The terminal box on a motor has a flat lid that must keep out water jets. The lid lands on the metal rim; this part seals inside the screws. Datum: the centre of the box's opening, seen from above.

- Opening: 126 x 71 mm, its corners cut back by 9 mm radii round the lid screws
- Screws: 61 mm to each side, 37.5 mm forward and 34.5 mm back
- Step round the opening for the seal: 5 mm wide, 2 mm deep, open toward the inside
- The lid is held only at the four screws, so the seal must push gently, 250 N at most
- Oil mist and coolant, up to about 100 °C
- The lid may be opened for service and closed again
- 400 a year

Four screws cannot press a solid rubber seal evenly over 120 mm, so softness comes first. Closed-cell silicone sponge stands the heat and needs only about 0.1 MPa to be squeezed by a third.

That fixes the thickness: 3 mm in a 2 mm step. Since the lid lands on metal, the squeeze is always 1 mm, however hard the screws are tightened. Over some 1,800 mm² the push is about 180 N.

The gasket is one closed frame, with no joint to leak. It is 4.8 mm wide, so it drops into the 5 mm step with 0.2 mm of play, and the step's outer wall keeps it in place. At the corners it curves inside the screws, which keeps their holes outside the seal. A flat frame like this is die cut from sheet with a simple knife tool.

The part in CadQuery (millimetres):

```python
"""Lid gasket.

Its underside is at Z = 0 and Y points forward; the centre of the box's opening is at Y = -50.5.
The opening and the screws are given in the motor's X and Z, whose Z runs to the back; the last mirror turns that into -Y.
"""

import cadquery as cq

CAST_R = 3
BOX_W = 144
BOX_FROM = 2
BOX_TO = 94
BOX_WALL = 8
BOX_LUG_R = 9
BOX_FRONT_WALL = 13  # thicker than the other walls, for the blind screw holes of the connectors on its front
BOX_INSIDE_W, BOX_INSIDE_L = BOX_W - 2 * BOX_WALL - 2, BOX_TO - BOX_FROM - BOX_FRONT_WALL - BOX_WALL
BOX_MIDDLE = BOX_FROM + BOX_FRONT_WALL + BOX_INSIDE_L / 2
LID_GASKET_T = 3
REBATE_W = 5
REBATE_PLAY = 0.2
LID_SCREWS = [(x, z) for x in (-61, 61) for z in (13, 85)]


def box_mouth():
    """The opening under the lid, in X and Z, as thick as the gasket."""
    lugs = cq.Workplane("XY").pushPoints(LID_SCREWS).circle(BOX_LUG_R).extrude(LID_GASKET_T)
    return (
        cq.Workplane("XY")
        .moveTo(0, BOX_MIDDLE)
        .rect(BOX_INSIDE_W, BOX_INSIDE_L)
        .extrude(LID_GASKET_T)
        .cut(lugs)
        .edges("|Z")
        .fillet(CAST_R)
    )


def rebate(width=REBATE_W):
    """The gasket's bed round the opening, in X and Z, as thick as the gasket."""
    return (
        box_mouth()
        .faces("<Z")
        .wires()
        .toPending()
        .offset2D(width)
        .extrude(LID_GASKET_T, combine=False)
    )


def make_lid_gasket():
    return rebate(REBATE_W - REBATE_PLAY).cut(box_mouth()).mirror("XZ")


result = make_lid_gasket()
```
